Design the pillars that hang the beam-shaping deck of a radiotherapy head under its top plate. There are four per head, 1,600 a year.

- The top plate's underside and the deck's upper face are 211 mm apart and must stay parallel.
- The pillars stand at 70 mm to either side of the beam axis and 268 mm before and behind it.
- A camera with a foot 80 mm wide stands midway between one pair, against the top plate.
- The deck and all it carries weigh 140 kg. The head turns to every angle, so this weight also acts sideways.
- Sideways movement of the deck blurs the field's edge: keep it under 0.1 mm.
- The deck must come off downward for service. The top plate stays.

Stiffness with the head on its side decides the diameter. Each pillar then takes 140 × 9.81 / 4 = 343 N across its end.

A solid round bar of 36 mm, treated as a plain cantilever 211 mm long, bends 0.06 mm and is stressed to about 16 MPa. That is the pessimistic case, since the deck also holds the lower ends. It stays 12 mm clear of the camera's foot.

Mild steel bar welds well to the top plate, which never has to come off. The bar is sawn and its ends faced to 211 mm; equal lengths keep deck and plate parallel.

The lower end needs one M10 thread, 26 mm deep in a 29 mm hole. A single screw from below holds the deck there, so the deck drops off with four screws.

A plain bar would give that screw nothing to hold in, and the deck couldn't be hung from it. The hole lies on the axis of the lower end: drilled 8.5 mm and 29 mm deep, and tapped M10 for 26 mm.

CAD program (CadQuery, mm):

```python
"""Head pillar. z = 0 is its upper end, at the top plate, and z points down to the deck."""

import cadquery as cq

TOP_PLATE_H = 800
DECK_H = 577
DECK_T = 12

outside = 36
length = TOP_PLATE_H - DECK_H - DECK_T

# M10, up from the lower end
d, depth = 8.5, 29
tap, tap_depth = 10, 26

deck_screw = (
    cq.Workplane("XZ")
    .polyline(
        [
            (0, length),
            (tap / 2, length),
            (tap / 2, length - tap_depth),
            (d / 2, length - tap_depth),
            (d / 2, length - depth),
            (0, length - depth - 0.3 * d),
        ]
    )
    .close()
    .revolve(360, (0, 0, 0), (0, 1, 0))
)

result = cq.Workplane("XY").circle(outside / 2).extrude(length).cut(deck_screw)
```
